Four pivot pins of a gripper need a common carrier in front of the fingers. Datum: the gripper's centre line and mounting face; x across, z toward the fingertips.

Pins of 4 mm stand at (±12, 72) and pins of 3 mm at (±28, 68). They must stay square and not work loose. Three of them also end in seats in the nylon palm that are 0.2 mm larger than the pins, so their spacing has to be close. The links pull on a 3 mm pin with up to 90 N, 6.3 mm behind the carrier.

The carrier bolts to the palm's front face by two M4 screws at (±20, 48). That face ends at z = 54; above it the fingers move behind the carrier. The palm is 68 mm wide, and nothing should stand out past its sides. Each station has two, so 100 a year.

Pins that must stay square want metal; in nylon a pressed pin would creep loose. I use 4 mm 6061 plate, laser cut and anodised black, which costs little at 100 a year.

A laser cut hole is too rough for a press fit, so the four pin holes are drilled and reamed afterwards, all in one jig. They finish 0.02 mm under the pins, at 3.98 and 2.98 mm. One set-up also keeps their spacing close enough for the oversize seats in the palm.

The outline is 68 mm wide across the pins, flush with the palm. It narrows to 52 mm at the screw end and 36 mm at the finger end, with 5 mm corners. The outer pin holes keep 4.5 mm of metal to the edge.

If a 3 mm pin's far end carried nothing, 90 N would act 8.3 mm from the plate's middle and press the edge of the hole with 90 / (3 × 4) × (1 + 6 × 8.3 / 4) = 101 MPa. The alloy yields at about 275 MPa.

The model, in CadQuery:

```python
"""Finger plate; holds the four pivot pins. Drawn flat: y here is the gripper's z, and z here runs from the plate's front face toward the palm."""

import cadquery as cq

PRESS = 0.02  # off the diameter of holes that hold a pin
CLEAR = {2: 2.4, 2.5: 2.9, 3: 3.4, 4: 4.5, 5: 5.5, 6: 6.6, 8: 9}
GRIP_W = 68
GRIP_SHELF = 54
PLATE_T = 4
GEAR_MODULE = 1
GEAR_TEETH = 24
PIVOT_X, PIVOT_Z = GEAR_MODULE * GEAR_TEETH / 2, 72
LINK_SHIFT = (16, -4)  # from each finger pivot to the outer link's
MAIN_PIN = 4
LINK_PIN = 3

LINK_X, LINK_Z = PIVOT_X + LINK_SHIFT[0], PIVOT_Z + LINK_SHIFT[1]
PLATE_SCREWS = [(x, GRIP_SHELF - 6) for x in (-20, 20)]

half = [(26, GRIP_SHELF - 12), (GRIP_W / 2, GRIP_SHELF), (GRIP_W / 2, PIVOT_Z + 2), (18, PIVOT_Z + 11)]
plate = (
    cq.Workplane("XY")
    .polyline(half + [(-x, y) for x, y in half[::-1]])
    .close()
    .extrude(PLATE_T)
    .edges("|Z")
    .fillet(5)
    .faces(">Z")
    .workplane(origin=(0, 0, PLATE_T))
    .pushPoints(PLATE_SCREWS)
    .hole(CLEAR[4])
    .pushPoints([(-PIVOT_X, PIVOT_Z), (PIVOT_X, PIVOT_Z)])
    .hole(MAIN_PIN - PRESS)
    .pushPoints([(-LINK_X, LINK_Z), (LINK_X, LINK_Z)])
    .hole(LINK_PIN - PRESS)
)

result = plate
```
